- Middle member of a two-axis pivot: it tilts 3.5° about a vertical axis, and carries a motor that tilts 3.5° about a horizontal one.
- Datum: the point where both axes cross the tool axis.
- Inside: the motor's carrier, 57 in diameter and 16 long. Outside: a fixed ring with an 81 bore.
- Vertical axis: two fixed 6 mm journals with thrust faces at radius 38.52. They run in flanged bushes, 10 outside, flange 14 x 2, body 4 long, with 0.02 of end play each.
- Horizontal axis: two M10 x 1 shoulder screws, heads 11.97 across and 3 high, undersides at radius 35.5. A shim, nominally 0.3, lies under each; it is changed at assembly.
- Load: 172 N in any direction across the tool axis.
- One per tool, 300 yearly.

Space decides this part: only 12 mm of radius lies between the carrier and the fixed ring. I turn it from tube, 77 outside, 60 inside and 15 long. That leaves 1.5 to the carrier and 2 to the fixed ring at rest, enough for both to tilt.

The shoulder screws need a 12 pilot bore for their heads, with a seat at 35.2. Beside that bore only 1.5 of wall remains, and the M10 x 1 thread is just 5.2 long. The screws also come out and go back while shims are picked. C45 steel stands that better than aluminium.

On the vertical axis, two flats at radius 36.5 carry the bush flanges, which puts their faces 0.02 short of the journals' thrust faces. The two 10 mm bush seats are reamed in line, since any offset would bind the journals. Pin seats and flats are cut on an indexer, so the axes cross at 90°.

The model, in build123d:

```python
"""Gimbal ring."""

import math
from build123d import *

LEAD = 0.5
TOP, BOTTOM = 90, 270
GIMBAL_D = 77
GIMBAL_BORE = 60
GIMBAL_L = 15
GIMBAL_FLAT_R = 36.5
PIVOT_BUSH_D = 10
PIN_SHIM_T = 0.3
PIN_M = 10
PIN_HEAD_D = 12
PIN_HEAD_T = 3
INNER_HEAD_R = 35.5
INNER_SEAT_R = INNER_HEAD_R - PIN_SHIM_T


def half_section(points):
    """A half section in the XZ plane from (diameter, z) corners; a third number chamfers that corner."""
    with BuildSketch(Plane.XZ) as sketch:
        with BuildLine():
            Polyline([(d / 2, z) for d, z in chamfered(points)], close=True)
        make_face()
    return sketch.sketch


def chamfered(points):
    """The corners of a closed section, each chamfer as its two ends."""
    corners = []
    for before, (d, z, *size), after in zip(points[-1:] + points[:-1], points, points[1:] + points[:1]):
        for other in (before, after) if size else ():
            share = size[0] / math.hypot((other[0] - d) / 2, other[1] - z)
            corners.append((d + share * (other[0] - d), z + share * (other[1] - z)))
        if not size:
            corners.append((d, z))
    return corners


def polar(r, angle):
    return r * math.cos(math.radians(angle)), r * math.sin(math.radians(angle))


def radial(angle, r, z):
    """A place at radius r whose Z points away from the axis and whose X points along it."""
    return Plane((*polar(r, angle), z), x_dir=(0, 0, 1), z_dir=(*polar(1, angle), 0)).location


UP = (Align.CENTER, Align.CENTER, Align.MIN)
DOWN = (Align.CENTER, Align.CENTER, Align.MAX)
YAW_PINS, PITCH_PINS = (TOP, BOTTOM), (0, 180)


def pin_seat():
    """The room of a gimbal pin: a bored pilot above the seat, the thread below it."""
    with BuildPart() as room:
        Cylinder(PIN_HEAD_D / 2, 2 * PIN_HEAD_T, align=UP)
        Cylinder(PIN_M / 2, PIN_M, align=DOWN)
    return room.part


GIMBAL_SECTION = [(GIMBAL_D, -GIMBAL_L / 2, LEAD), (GIMBAL_D, GIMBAL_L / 2, LEAD), (GIMBAL_BORE, GIMBAL_L / 2, LEAD), (GIMBAL_BORE, -GIMBAL_L / 2, LEAD)]

with BuildPart() as ring:
    revolve(half_section(GIMBAL_SECTION), Axis.Z)
    with Locations(*[radial(angle, GIMBAL_FLAT_R, 0) for angle in YAW_PINS]):
        Box(GIMBAL_L, GIMBAL_BORE, GIMBAL_L, align=UP, mode=Mode.SUBTRACT)
        Hole(PIVOT_BUSH_D / 2, GIMBAL_L)
    with Locations(*[radial(angle, INNER_SEAT_R, 0) for angle in PITCH_PINS]):
        add(pin_seat(), mode=Mode.SUBTRACT)

result = ring.part
```
